This is the root of a picking robot's arm: it joins a carbon tube, 90 mm outside, to a gearbox output and passes on 950 N m at peak. From the point where the tube's axis crosses the shoulder axis at right angles, the output's face lies 48.5 mm to one side; it is 100 mm across, with a 50 mm centring recess 6 mm deep and twelve places on 80 mm, eleven of them M8 threads 15 mm deep and the one toward the tube an 8 mm dowel that stands out 10 mm. The tube begins 58 mm out, with a notch 6 mm wide and 8 long in its underside. A 6 mm setting pin must pass parallel to the shoulder axis, 42 mm along the tube and 42 below its axis; a fixed plate lies 83 mm over the shoulder. Hosed down; 300 a year.

The torque goes through by friction. Eleven M8 screws of class 12.9 at some 25 kN hold 11 x 25 x 0.12 x 0.04 m = 1.3 kN m, above the 950 N m peak. They clamp 46.5 mm of metal, and such long screws keep their preload well. Each needs a hardened washer, 15 mm across, under its head: it presses 220 MPa on the aluminium, which yields at 276, where a bare 13 mm head would press 360. A 4 mm spigot centres the hub, and the dowel enters a radial slot so that it only clocks the arm.

I mill the hub from square bar in 6061-T6 and anodise it. The root is 104 mm round and clears the plate above by 31 mm. A 40 mm pocket from the gearbox side takes out weight and leaves a 5.5 mm wall.

The tube is bonded into a socket 65 mm deep with a 0.1 mm glue gap. It stops on the socket's floor, and a 6 mm pin fills its notch. The socket's wall thins from 6.9 to 3.9 mm toward the mouth, which softens the step onto the tube. On the gearbox side a flat, level with the output's face, leaves only 3.4 mm all along, but there the shoulder's torque hardly bends it.

The model, in CadQuery:

```python
"""Arm hub. The origin is where the tube's axis crosses the shoulder axis; z runs along the tube, x up and y toward the gearbox."""

import math
import cadquery as cq

METRIC = {4: (0.7, 3.3, 4.5, 8), 5: (0.8, 4.2, 5.5, 10), 6: (1, 5, 6.6, 11), 8: (1.25, 6.8, 9, 15), 10: (1.5, 8.5, 11, 18), 12: (1.75, 10.2, 13, 20)}
LEAD_IN = 0.5
DOWEL_DEPTH = 11
DOWEL_SLOT = (12, 8.02)     # its long way is radial, so that the spigot alone centres the hub
ZERO_PIN_D, ZERO_PIN_AT = 6, (42, 42)       # along the tube and under it
OUTPUT_Y = -48.5
OUTPUT_CIRCLE = 80
OUTPUT_PLACES = 12
OUTPUT_PILOT_D = 50
RUN = 0.04
TUBE_D = 90
GLUE_GAP = 0.1
ARM_KEY = (6, 12)
KEY_WEB = 1.5
HUB_D, HUB_MOUTH_D, HUB_LENGTH, HUB_TAPER, HUB_STEP, HUB_FACE, HUB_FLOOR = 104, 98, 123, 88, 50, 9, 58
HUB_SINK, HUB_SPIGOT, HUB_POCKET = 11, 4, (40, 52)
HUB_SINK_D = 16
HUB_BOSS_D, HUB_BOSS = 96, 25       # the side that lies on the gearbox


def polar(radius, angle):
    return radius * math.cos(math.radians(angle)), radius * math.sin(math.radians(angle))


def circle_of(diameter, count, start=0):
    return [polar(diameter / 2, start + 360 * k / count) for k in range(count)]


OUTPUT_PIN, *OUTPUT_HOLES = circle_of(OUTPUT_CIRCLE, OUTPUT_PLACES)

HUB_BACK = -OUTPUT_Y
HUB_KEY = (-HUB_D / 2, 0, HUB_FLOOR + KEY_WEB + ARM_KEY[0] / 2)


def hub_face(y):
    """A plane across the shoulder axis that looks away from the drive; its x runs along the tube."""
    return cq.Workplane(cq.Plane((0, y, 0), (0, 0, 1), (0, -1, 0)))


def hub_tongue(d, y, length):
    """The hub's root, a U seen along the shoulder axis, from y toward the gearbox."""
    r = d / 2
    return (
        hub_face(y)
        .moveTo(0, r)
        .lineTo(HUB_STEP, r)
        .lineTo(HUB_STEP, -r)
        .lineTo(0, -r)
        .threePointArc((-r, 0), (0, r))
        .close()
        .extrude(-length)
    )


hub = (
    cq.Workplane("XZ")
    .polyline([(0, HUB_STEP), (HUB_D / 2, HUB_STEP), (HUB_D / 2, HUB_TAPER), (HUB_MOUTH_D / 2, HUB_LENGTH), (0, HUB_LENGTH)])
    .close()
    .revolve(360, (0, 0), (0, 1))
    .union(hub_tongue(HUB_D, -HUB_FACE, HUB_FACE + HUB_BOSS))
    .union(hub_tongue(HUB_BOSS_D, HUB_BOSS, HUB_BACK - HUB_BOSS))
    .cut(hub_face(HUB_BACK).rect(3 * HUB_D, 3 * HUB_D).extrude(-HUB_D))
)

# the tube's seat
tube_bore = TUBE_D + 2 * GLUE_GAP
hub = (
    hub.copyWorkplane(cq.Workplane("XY", origin=(0, 0, HUB_LENGTH)))
    .cskHole(tube_bore, tube_bore + 2 * LEAD_IN, 90, HUB_LENGTH - HUB_FLOOR)
)

# the spigot and its pocket
spigot = hub_face(HUB_BACK).circle((OUTPUT_PILOT_D - RUN) / 2).extrude(-HUB_SPIGOT).faces(">Y").chamfer(LEAD_IN)
hub = hub.union(spigot)
hub = (
    hub.copyWorkplane(hub_face(HUB_BACK + HUB_SPIGOT))
    .circle(HUB_POCKET[0] / 2)
    .cutBlind(HUB_POCKET[1] + HUB_SPIGOT)
)

# the dowel's slot and its lead-in
hub = (
    hub.copyWorkplane(hub_face(HUB_BACK))
    .pushPoints([OUTPUT_PIN])
    .slot2D(*DOWEL_SLOT)
    .cutBlind(DOWEL_DEPTH)
)
slot_mouth = cq.selectors.BoxSelector(
    (-DOWEL_SLOT[1], HUB_BACK - 0.1, OUTPUT_PIN[0] - DOWEL_SLOT[0]),
    (DOWEL_SLOT[1], HUB_BACK + 0.1, OUTPUT_PIN[0] + DOWEL_SLOT[0]),
    boundingbox=True,
)
hub = hub.edges(slot_mouth).chamfer(LEAD_IN)

# the output's screws and the zero pin
hub = (
    hub.copyWorkplane(hub_face(-HUB_FACE))
    .pushPoints(OUTPUT_HOLES)
    .cboreHole(METRIC[8][2], HUB_SINK_D, HUB_SINK, HUB_BACK + HUB_FACE)
)
hub = (
    hub.copyWorkplane(hub_face(-HUB_FACE))
    .pushPoints([ZERO_PIN_AT])
    .cskHole(ZERO_PIN_D, ZERO_PIN_D + 2 * LEAD_IN, 90, HUB_BACK + HUB_FACE)
)

# the arm's key
hub = (
    hub.copyWorkplane(cq.Workplane("YZ", origin=HUB_KEY))
    .circle(ARM_KEY[0] / 2)
    .cutBlind(ARM_KEY[1])
)

result = hub
```
